A robot's wrist fork swings on two supports. This part is the smaller one: fixed to the wrist housing, it carries the fork's bearing outside and a drive shaft's two bearings inside. Build rate: 300 a year.

Datum: the floor of the housing's seat, y = 0, outward positive.

- Seat: 60 mm across, 4 mm deep, with four M5 threads on a 50 mm circle.
- Outside: a lip seal for a 60 mm shaft at y = 6 to 13, then a ball bearing, 60 × 78 × 10 mm, at 13.5 to 23.5. The part goes in through the seal.
- Inside: two ball bearings, 15 × 35 × 11 mm, at y = 0 to 11 and 15 to 26. The shaft carries gears whose mesh depends on its centre.
- A gear 54 mm across turns beyond y = 35.
- The fork swings 250° at up to 255°/s and loads its bearing with about 2 kN.

Everything here must share one axis: the housing's seat, the fork's bearing and the shaft's gears. One sleeve does that best, with all its seats ground in one chucking.

It is 26 mm long, the length of the two inner bearings and the gap between them. A shoulder bored to 30 mm keeps them 4 mm apart. Outside there are three nearly equal diameters: 59.98 mm to slide into the housing, 59.9 mm for the seal and 60.01 mm to grip the bearing. The smaller ones lead, so the bearing's seat never meets the seal's lip. The end's chamfer takes only 1.6 mm off the diameter, at 45°, where a 60 mm seal wants about 4 mm at 30° or less. So that the lip isn't cut, a plug with a tapered nose first carries a thin, greased fitting tube with a bevelled end through it. The plug comes out, the sleeve goes in through the tube, and the tube is drawn off outward before the bearing goes on.

Four M5 screws run the full length between the bores, and their heads stay 4 mm short of the gear. About 2 mm of wall is left outside their holes, which steel can bear under 2 kN.

C45 is chosen because the seal's land can be induction-hardened, so that the lip doesn't wear it.

The part in OpenSCAD (millimetres):

```openscad
/* Wrist journal. Carries the fork's far bearing outside and the cross shaft inside. Its axis is z, and the brief's y = 0 lies at z = 36. */

$fn = 192;

M5_CLEAR = 5.5;  // ISO 273
// Rings: bore, d, width
B6202 = [15, 35, 11];
B6812 = [60, 78, 10];
J5_SEAL = [60, 72, 7];
LEAD_IN = 0.8;
TIGHT = 0.01;  // what a ground seat is larger than its bearing (k5)
LAND = 0.1;  // what is plunge-ground off a shaft where a seal's lip runs, after induction hardening
HEAD_Y = [-48, 40];
HEAD_SEAT = [3, 4];
LEFT_CHEEK = [42, 88];
TRAIN_FLOOR = 62;
JOURNAL_CIRCLE = 50;
FORK_BEARING_Y = 49.5;
BORE_LEAD_IN = 0.5;
eps = 0.1;

// The bore that a bearing is pressed into (N6).
function housed(ring) = ring[1] - TIGHT * (ring[1] > 50 ? 2 : 1);

// A spigot that slides into a seat of that size.
function sliding(d) = d - round(d / 25) / 100;

CROSS_BEARINGS = [HEAD_Y[1] - HEAD_SEAT[1], TRAIN_FLOOR - B6202[2]];

// The side of the shaft, with a chamfer at each end.
module journal_side() {
    bottom = CROSS_BEARINGS[0];
    spigot = sliding(B6812[0]) / 2;
    land = (J5_SEAL[0] - LAND) / 2;
    seat = (B6812[0] + TIGHT) / 2;
    polygon([
        [0, bottom],
        [spigot - LEAD_IN, bottom],
        [spigot, bottom + LEAD_IN],
        [spigot, LEFT_CHEEK[0]],
        [land, LEFT_CHEEK[0]],
        [land, FORK_BEARING_Y],
        [seat, FORK_BEARING_Y],
        [seat, TRAIN_FLOOR - LEAD_IN],
        [seat - LEAD_IN, TRAIN_FLOOR],
        [0, TRAIN_FLOOR]
    ]);
}

// The seats of a cross shaft's two bearings, and the shoulder between them.
module cross_bore(end) {
    bottom = CROSS_BEARINGS[0];
    seat = housed(B6202) / 2;
    shoulder = (B6202[1] - 5) / 2;
    mouth = seat + BORE_LEAD_IN;
    polygon([
        [0, bottom - eps],
        [mouth, bottom - eps],
        [mouth, bottom],
        [seat, bottom + BORE_LEAD_IN],
        [seat, bottom + B6202[2]],
        [shoulder, bottom + B6202[2]],
        [shoulder, CROSS_BEARINGS[1]],
        [seat, CROSS_BEARINGS[1]],
        [seat, end - BORE_LEAD_IN],
        [mouth, end],
        [mouth, end + eps],
        [0, end + eps]
    ]);
}

module journal_holes() {
    for (k = [0:3])
        rotate([0, 0, 45 + 90 * k])
            translate([JOURNAL_CIRCLE / 2, 0, CROSS_BEARINGS[0] - eps])
                cylinder(d = M5_CLEAR, h = TRAIN_FLOOR - CROSS_BEARINGS[0] + 2 * eps);
}

module journal() {
    difference() {
        rotate_extrude()
            difference() {
                journal_side();
                cross_bore(TRAIN_FLOOR);
            }
        journal_holes();
    }
}

journal();
```
